- One half of the housing of a spinning-disc atomizer, on the end of a drone's spray boom. A second half closes it.
- Datum: centre of the disc's underside; x outward along the boom, z up. The halves meet at y 0; this one lies at negative y.
- Boom: 25 mm tube on z 130, ending at x -95, with a 3.6 mm hole through it along y at x -118. It must neither slide nor turn.
- Motor: 38 mm across, z 24 to 76, with waists of 34 mm and 30 mm flats at z 40 and 68; 0.25 N·m, 15,000 rpm.
- Valve: 42 x 30 x 26 mm, centred at x -66, z 104.
- Two 5 mm feed tubes pass the motor at x -21.6.
- A 10 mm hose and a 4 mm cable enter below, near x -106, z 77.
- Disc: 58 mm across, top at z 5.3; it must spin free.
- Herbicides, sun, vibration.
- 1,200 a year.

At 1,200 a year a mould pays, and the split at y 0 lets it open straight along y. Glass-filled nylon keeps its screw threads and its grip on the tube. Walls are 2.5 mm.

Ribs moulded from the wall hold everything, so no brackets are needed. Two fit the motor's waists and stop it from turning, others cradle the valve, and two back the tube. The neck has a radius of 27 mm, just enough inside for the feed tubes beside the motor. A skirt of 39 mm radius overhangs the disc and ends 8.7 mm above it.

Four bosses with 2.8 mm holes take tapping screws from the other half. They are cored from outside, which thins them only as far as the cores reach. Round the tube this half stands back 0.25 mm from the joint, so the screws squeeze the tube before the faces touch. A fifth screw goes through the tube and locks it.

Beyond the cores, bosses without a step would be over 4 mm thick round their holes, against walls of 2.5 mm, so voids could form just where the threads bite. All five therefore step down to 8 mm across, 2.5 mm past the floor of the core, and narrow from there to the inner end with 1° of draft; that leaves 2.5 to 2.6 mm round the hole.

The part in CadQuery (millimetres):

```python
"""Atomizer body."""

import math
import cadquery as cq

SIDES = (1, -1)


def sin(degrees):
    return math.sin(math.radians(degrees))


def cos(degrees):
    return math.cos(math.radians(degrees))


def tan(degrees):
    return math.tan(math.radians(degrees))


SHELL = 2.5
BOOM_D = 25
DROP = 130
INLET_X = -145
GRIP_X = -95
KNEE_HALF, KNEE_TOP, NECK_R, SKIRT_R, SKIRT_Z = 30, 162, 27, 39, 14
KNEE_FACETS = [((0, KNEE_HALF, 0), 90, 0), ((INLET_X, 0, 0), 177, 0), ((0, 0, KNEE_TOP), 90, 87), ((-84, 0, KNEE_TOP), 6, 62), ((20, 0, 106), 3, 12), ((0, 0, 52), 90, -87), ((-38, 0, 52), 171, -70),
               ((0, KNEE_HALF, 148), 90, 45), ((-90, KNEE_HALF, 149), 64, 38), ((-35, KNEE_HALF, 62), 109, -42), ((6, KNEE_HALF, 90), 50, 8)]
KNEE_SCREWS = [(-120, 150), (-120, 106), (-12, 100), (-44, 72)]
KNEE_SCREW_FLOOR = 11
CROSS_SCREW_X = -118
CROSS_SCREW_FLOOR = 23
SCREW_HOLE_D = 2.8
BOSS_END = 8  # each boss steps down to this past the floor of its core, so that no voids form round the thread
GRIP_RELIEF = 0.25  # each half stands back round the tube, so that the screws squeeze it
SPINNER_Z = 24
SPINNER_L = 52
SPINNER_RIBS, SPINNER_WAIST, SPINNER_FLATS, RIB_T = (40, 68), 34, 30, 2.4
VALVE_AT, VALVE_SIZE = (-66, 0, 104), (42, 30, 26)
HOSE_PORT, HOSE_PORT_TURN = (-106, 0, 77), 200


def taper(x, z, d0, z0, z1, draft):
    """A moulded pin or boss that narrows from z0 toward z1, both measured out from the parting plane."""
    height = abs(z1 - z0)
    return cq.Solid.makeCone(d0 / 2, d0 / 2 - height * tan(draft), height, cq.Vector(x, -z0, z), cq.Vector(0, z0 - z1, 0))


def faceted(facets, radius, wall=0):
    """A body bounded by flat facets and their mirror images, with rounded edges; with a wall, the room inside it."""
    core = cq.Workplane("XY").box(1200, 1200, 1200)
    for (x, y, z), azimuth, elevation in facets:
        for s in SIDES:
            normal = cq.Vector(cos(elevation) * cos(azimuth), s * cos(elevation) * sin(azimuth), sin(elevation))
            plane = cq.Plane(cq.Vector(x, s * y, z) - normal * radius, normal=normal)
            core = core.cut(cq.Workplane(plane).rect(4000, 4000).extrude(3000))
    hollow = core.solids().val().shell([], radius - wall)
    return cq.Workplane(obj=cq.Solid.makeSolid(max(hollow.Shells(), key=lambda shell: shell.Area())))


def knee_form(wall=0):
    r, foot = NECK_R - wall, SKIRT_Z - wall
    skirt = (
        cq.Workplane("XZ")
        .polyline([(0, foot), (SKIRT_R - wall, foot), (SKIRT_R - wall, SKIRT_Z + 5 - wall / 2), (r, SKIRT_Z + 19 - wall / 2), (r, 66), (0, 66)])
        .close()
        .revolve(360, (0, 0, 0), (0, 1, 0))
    )
    return faceted(KNEE_FACETS, 6, wall).union(skirt)


def knee_skin():
    """The outside of an atomizer's half, with the wells of its screws."""
    skin = knee_form().intersect(cq.Workplane("XZ").rect(800, 800).extrude(200))
    for x, z in KNEE_SCREWS:
        skin = skin.cut(taper(x, z, 8.4, KNEE_HALF + 1, KNEE_SCREW_FLOOR, 1))
    return skin.cut(taper(CROSS_SCREW_X, DROP, 7.6, KNEE_HALF + 1, CROSS_SCREW_FLOOR, 1))


def spinner_waist():
    """The room in which the ribs hold the atomizer motor against turning."""
    flats = cq.Workplane("XY", origin=(0, 0, SPINNER_Z)).rect(2 * SPINNER_WAIST, SPINNER_FLATS).extrude(SPINNER_L)
    return cq.Workplane("XY", origin=(0, 0, SPINNER_Z)).circle(SPINNER_WAIST / 2).extrude(SPINNER_L).intersect(flats)


# The room inside, less the bosses and ribs
room = knee_form(SHELL)
bosses = [*((x, z, 12.6, KNEE_SCREW_FLOOR) for x, z in KNEE_SCREWS), (CROSS_SCREW_X, DROP, 11.6, CROSS_SCREW_FLOOR)]
for x, z, d, floor in bosses:
    room = room.cut(taper(x, z, d, KNEE_HALF, floor - SHELL, 1))
    room = room.cut(taper(x, z, BOSS_END, floor - SHELL, 0, 1))
valve_x, _, valve_z = VALVE_AT
ribs = [*((x, DROP, RIB_T, 40, 0) for x in (-132, GRIP_X - 8)), *((0, z, 24, RIB_T, 10) for z in SPINNER_RIBS),
        *((valve_x + s * 12, valve_z, RIB_T, VALVE_SIZE[2] + 8, 12.2) for s in SIDES), (valve_x, valve_z, VALVE_SIZE[0] + 8, RIB_T, 12.2)]
for x, z, width, height, end in ribs:
    room = room.cut(cq.Workplane("ZX", origin=(x, -KNEE_HALF, z)).rect(height, width).extrude(KNEE_HALF - end, taper=0.6))

# Seats of the valve, the motor, the boom and the hose
valve = cq.Workplane("XY", origin=VALVE_AT).box(VALVE_SIZE[0] + 0.2, VALVE_SIZE[1], VALVE_SIZE[2] + 0.2)
boom = cq.Workplane("YZ", origin=(INLET_X - 1, 0, DROP)).circle(BOOM_D / 2).extrude(GRIP_X - INLET_X + 1)
hose = cq.Workplane("XY").cylinder(16, 11).rotate((0, 0, 0), (0, 1, 0), HOSE_PORT_TURN).translate(HOSE_PORT)

# Screw holes
screws = cq.Workplane("XZ").pushPoints(KNEE_SCREWS).circle(SCREW_HOLE_D / 2).extrude(12)
cross_screw = cq.Workplane("XZ", origin=(CROSS_SCREW_X, 0, DROP)).circle(SCREW_HOLE_D / 2).extrude(KNEE_HALF)

relief = cq.Workplane("XY", origin=(INLET_X - 1, -GRIP_RELIEF, 0)).box(GRIP_X - INLET_X + 4, 2 * GRIP_RELIEF, KNEE_TOP + 1, centered=False)

half = (
    knee_skin()
    .cut(room)
    .cut(valve)
    .cut(spinner_waist())
    .cut(boom)
    .cut(hose)
    .cut(screws)
    .cut(cross_screw)
    .cut(relief)
)

result = half
```
